The last gear of a mini servo is also its output shaft: 0.216 N m at stall, 71 rpm, endless rotation, greased, in air that may be damp. With the gear's underside as zero, an acetal pinion (8 teeth, module 0.5, shift +0.3) drives it from 8.0 mm away between -0.4 and 3.95 mm; a 2 x 7 x 2.5 bearing sits inside it from 0 to 2.5 on a fixed post that ends at 2.65; a 5 x 8 x 2 bearing surrounds it from 4.0 to 6.0 and goes on from above; and the case has a 5.5 mm hole ending at 7.0. Wheels and arms with 21-tooth, 4.9 mm sockets 2.6 mm deep push on down to a stop at 9.9, held by a 2 mm tapping screw that enters 4.9 mm, and links pull sideways with up to 42 N at height 11.1; make 200,000 a year.

Wheel, journal and spline carry the same torque, so I mould them as one piece in nylon, which is tough and pairs well with the acetal pinion. Twenty-three teeth of module 0.5 suit the 8.0 mm centres. The tooth force is 0.216 / 0.00594 = 36 N, so the face is a full 4.0 mm and the roots are 0.93 mm thick and fully rounded. Even so, moist nylon is near its limit at stall, which needs testing.

The lower bearing's seat leaves 1.7 mm of nylon under the teeth. Its shoulder touches only the outer ring, and the recess goes on to 2.8, so the post's tip takes a push on the shaft. Round the journal the wheel is relieved, so only the upper bearing's inner ring stands on it. The spline is 4.9 mm across, so the 5 mm bearing slips over it. The screw's pilot is 1.6 mm and 5.7 deep. The gate is sunk in a well on the underside.

The part in build123d (millimetres):

```python
"""Output gear."""

from collections import namedtuple
from math import acos, cos, pi, radians, sin, tan
from build123d import *

BOTTOM_H, MIDDLE_H = 8.1, 10.0
DECK_Z = BOTTOM_H + MIDDLE_H
LEAD_IN, CLEAR = 0.2, 0.1
Teeth = namedtuple("Teeth", "count module shift addendum dedendum", defaults=[1.0, 1.25])
OUTPUT_WHEEL = Teeth(23, 0.5, 0.15, 0.95, 1.2)
PRESSURE_ANGLE, THINNING, TIP_LAND = 20, 0.02, 0.25
FIRST_FACE, SECOND_FACE, THIRD_FACE, OUTPUT_FACE = 0.9, 1.1, 2.0, 4.0
WHEEL_GAP = 0.4
FIRST_Z = 0.0
SECOND_Z = FIRST_Z + FIRST_FACE + WHEEL_GAP
THIRD_Z = SECOND_Z + SECOND_FACE + WHEEL_GAP
OUTPUT_Z = THIRD_Z + THIRD_FACE + WHEEL_GAP
GATE_D = 0.8
GATE_WELL_D = 1.4
GATE_WELL_DEEP = 0.3
GATE_STUB = 0.2
OUTPUT_GATE_X = -4.6
Bearing = namedtuple("Bearing", "bore outside width inner_ring outer_ring")
UPPER_BEARING = Bearing(5.0, 8.0, 2.0, 5.8, 7.2)  # MR85
LOWER_BEARING = Bearing(2.0, 7.0, 2.5, 3.2, 5.8)  # MR72
LIGHT_PRESS = 0.02
RELIEF = 0.3
SPLINE_D, SPLINE_TOP = 4.9, 33.2
SPLINE_TEETH, SPLINE_DEEP, SPLINE_L = 21, 0.25, 3.4  # 21-tooth mini servo spline
HORN_PILOT_D, HORN_PILOT_DEEP = 1.6, 5.7
UP = (Align.CENTER, Align.CENTER, Align.MIN)
DOWN = (Align.CENTER, Align.CENTER, Align.MAX)


def level(z):
    return Plane.XY.offset(z)


def polar(r, angle):
    return r * cos(angle), r * sin(angle)


def funnel(d, size=LEAD_IN):
    """The lead-in of a hole of diameter d that runs up from z = 0."""
    with BuildPart() as cone:
        Cone(d / 2 + size, d / 2, size, align=UP)
    return cone.part


def half_tooth(gear, r):
    """Half the angle that a tooth spans at the radius r."""
    alpha = radians(PRESSURE_ANGLE)
    roll = acos(min(base_radius(gear) / r, 1))
    return (pi / 2 + 2 * gear.shift * tan(alpha) - THINNING / gear.module) / gear.count + tan(alpha) - alpha - tan(roll) + roll


def base_radius(gear):
    return gear.module * gear.count / 2 * cos(radians(PRESSURE_ANGLE))


def root_radius(gear):
    return gear.module * (gear.count / 2 + gear.shift - gear.dedendum)


def outside_radius(gear):
    """Shortened where the tooth would run to a point."""
    r = gear.module * (gear.count / 2 + gear.shift + gear.addendum)
    while 2 * r * half_tooth(gear, r) < TIP_LAND * gear.module:
        r -= 0.005
    return r


def foot_radius(gear):
    """Where a flank runs smoothly into the full round of the root."""
    r = root_radius(gear)
    while True:
        gap, roll = pi / gear.count - half_tooth(gear, r), acos(min(base_radius(gear) / r, 1))
        if r * cos(gap) - r * sin(gap) * tan(pi / 4 - (gap + roll) / 2) >= root_radius(gear):
            return r
        r += 0.002


def toothed(gear, tooth_at):
    """An involute spur outline, radial under the base circle and never undercut; one tooth points to the angle tooth_at."""
    tip, root, foot, pitch = outside_radius(gear), root_radius(gear), foot_radius(gear), 2 * pi / gear.count
    flank = [(r, half_tooth(gear, r)) for r in (foot + (tip - foot) * f for f in (0, 0.1, 0.2, 0.35, 0.55, 0.75, 1))]
    at_foot, at_tip, edges = flank[0][1], flank[-1][1], []
    for a in (radians(tooth_at) + k * pitch for k in range(gear.count)):
        edges += [Edge.make_spline([Vector(polar(r, a + side * half)) for r, half in flank]) for side in (-1, 1)]
        edges.append(Edge.make_three_point_arc(polar(tip, a - at_tip), polar(tip, a), polar(tip, a + at_tip)))
        edges.append(Edge.make_three_point_arc(polar(foot, a + at_foot), polar(root, a + pitch / 2), polar(foot, a + pitch - at_foot)))
    with BuildSketch() as plan:
        make_face(edges)
    return plan.sketch


def gap_at(gear, angle):
    return angle + 180 / gear.count


def gate_well(x):
    """A dimple in a gear's underside; the stub of the torn gate stays inside it."""
    with BuildPart() as well:
        with Locations((x, 0, GATE_WELL_DEEP)):
            Cylinder(GATE_WELL_D / 2, GATE_WELL_DEEP, align=DOWN)
            Cylinder(GATE_D / 2, GATE_STUB, align=DOWN, mode=Mode.SUBTRACT)
    return well.part


def spline(play=0.0):
    """The serration that the horns fit."""
    tip, root, pitch = (SPLINE_D + play) / 2, (SPLINE_D + play) / 2 - SPLINE_DEEP, 2 * pi / SPLINE_TEETH
    with BuildSketch() as plan:
        Polygon(*[polar(r, (k + f) * pitch) for k in range(SPLINE_TEETH) for r, f in ((root, -0.4), (tip, -0.1), (tip, 0.1), (root, 0.4))], align=None)
    return plan.sketch


top = SPLINE_TOP - DECK_Z - OUTPUT_Z
with BuildPart() as gear:
    extrude(toothed(OUTPUT_WHEEL, gap_at(OUTPUT_WHEEL, 0)), OUTPUT_FACE)
    with BuildSketch(level(OUTPUT_FACE)):  # relieved, so that only the MR85 bearing's inner ring stands on the wheel
        Circle(UPPER_BEARING.outside / 2 + LEAD_IN)
        Circle(UPPER_BEARING.inner_ring / 2, mode=Mode.SUBTRACT)
    extrude(amount=-LEAD_IN, mode=Mode.SUBTRACT)
    with BuildPart() as journal:
        Cylinder((UPPER_BEARING.bore + LIGHT_PRESS) / 2, top - SPLINE_L, align=UP)
        chamfer(journal.edges().group_by(Axis.Z)[-1], RELIEF, CLEAR / 2)
    with BuildPart():
        extrude(level(top) * spline(), -SPLINE_L)
        with BuildSketch(Plane.XZ):
            Polygon((SPLINE_D / 2 - RELIEF, top), (SPLINE_D / 2 + RELIEF, top - 2 * RELIEF), (SPLINE_D / 2 + RELIEF, top), align=None)
        revolve(axis=Axis.Z, mode=Mode.SUBTRACT)
    Cylinder((LOWER_BEARING.outside - LIGHT_PRESS) / 2, LOWER_BEARING.width, align=UP, mode=Mode.SUBTRACT)  # seat of the MR72 bearing
    Cylinder(LOWER_BEARING.outer_ring / 2, LOWER_BEARING.width + RELIEF, align=UP, mode=Mode.SUBTRACT)
    add(funnel(LOWER_BEARING.outside - LIGHT_PRESS), mode=Mode.SUBTRACT)
    add(gate_well(OUTPUT_GATE_X), mode=Mode.SUBTRACT)
    with Locations(Location((0, 0, top), (180, 0, 0))):
        Cylinder(HORN_PILOT_D / 2, HORN_PILOT_DEEP, align=UP, mode=Mode.SUBTRACT)
        add(funnel(HORN_PILOT_D), mode=Mode.SUBTRACT)

result = gear.part
```
